Job: cut a clean 6.35 mm hole through 2.65 mm of copy paper, pushed by a pin from above. Heights are from the top of the die, on the hole's axis.

- Die hole 6.47 mm in 2 mm sheet.
- Guide bores 6.38 mm, from 3 to 4.5 and from 26.3 to 27.8 up.
- Paper enters below 3 mm; at rest the punch must be clear of it.
- Drive pin 5 mm: its underside is 45.55 up and 2.7 mm off the axis at rest, 37.58 up and on the axis at the bottom.
- Return spring, up to 101 N, pushes up on a DIN 6799 size 5 clip whose top stands 25.5 up at rest.
- Cutting force must stay near 730 N, and the edge must last 8,000 strokes.
- 400,000 a year, used dry and indoors.

The edge sees thousands of stacks and the top a sliding pin, so the punch is C45 hardened to 56 HRC. It is cut from wire, grooved, and ground to 6.35 mm after hardening, which gives 0.03 mm of play in the guides.

A flat end would cut the whole circle at once. I grind a 60° V across it, 4.11 mm deep, so two points enter first and the cut runs gradually through the 2.65 mm stack. At the bottom the V's root is 0.66 mm inside the die, and the hole is complete.

The length is 42.35 mm, which leaves the points 0.2 mm above the paper's space at rest. The top has only a 0.2 mm chamfer: the flat then reaches 2.97 mm from the axis, and the pin starts at 2.7 mm.

A 5 mm ring groove takes the clip. The load there is 831 / 19.6 = 42 MPa in compression. The pin presses up to 2.7 mm off the axis, which adds at most 831 × 2.7 / 12.3 = 182 MPa in bending. Together that is 224 MPa, and steel of 56 HRC bears well over 1,000.

CAD program (FreeCAD, mm):

```python
"""Punch. Stands on its two points."""

from math import radians, sin, tan

import FreeCAD as App
import Part
from FreeCAD import Vector

PUNCH_D = 6.35
PAPER_SLOT = 3
DECK_Z = 15.5
PAD_Z = DECK_Z + PAPER_SLOT
PIVOT_Z = 56
ARM = 12
REST = 39
PIN_D = 5
DRIVE_Z = PIVOT_Z + ARM * sin(radians(REST))
PUNCH_CHAMFER = 0.2
VEE_ANGLE, VEE_ROOT, VEE_LAND = 60, 1.4, 0.1  # the V is half as deep again as the stack, which spreads the cut
VEE_HALF = PUNCH_D / 2 - VEE_LAND
VEE_DEPTH = (VEE_HALF - VEE_ROOT / 2) / tan(radians(VEE_ANGLE / 2))
TIP_Z = PAD_Z + 0.2
PUNCH_L = DRIVE_Z - PIN_D / 2 - TIP_Z
CLIP_Z = 40.3
CLIP_T = 0.7
GROOVE_D = 5
GROOVE_W = 0.8
GROOVE_Z = CLIP_Z + CLIP_T - GROOVE_W - TIP_Z

punch = Part.makeCylinder(PUNCH_D / 2, PUNCH_L)
top_edges = [e for e in punch.Edges if e.BoundBox.ZMin > PUNCH_L / 2]
punch = punch.makeChamfer(PUNCH_CHAMFER, top_edges)

groove_base = Vector(0, 0, GROOVE_Z)
groove = Part.makeCylinder(PUNCH_D, GROOVE_W, groove_base).cut(
    Part.makeCylinder(GROOVE_D / 2, GROOVE_W, groove_base)
)

vee_profile = Part.makePolygon([
    Vector(-PUNCH_D, -VEE_HALF, 0),
    Vector(-PUNCH_D, VEE_HALF, 0),
    Vector(-PUNCH_D, VEE_ROOT / 2, VEE_DEPTH),
    Vector(-PUNCH_D, -VEE_ROOT / 2, VEE_DEPTH),
    Vector(-PUNCH_D, -VEE_HALF, 0),
])
vee = Part.Face(vee_profile).extrude(Vector(2 * PUNCH_D, 0, 0))

result = punch.cut(groove).cut(vee)
Part.show(result)
```
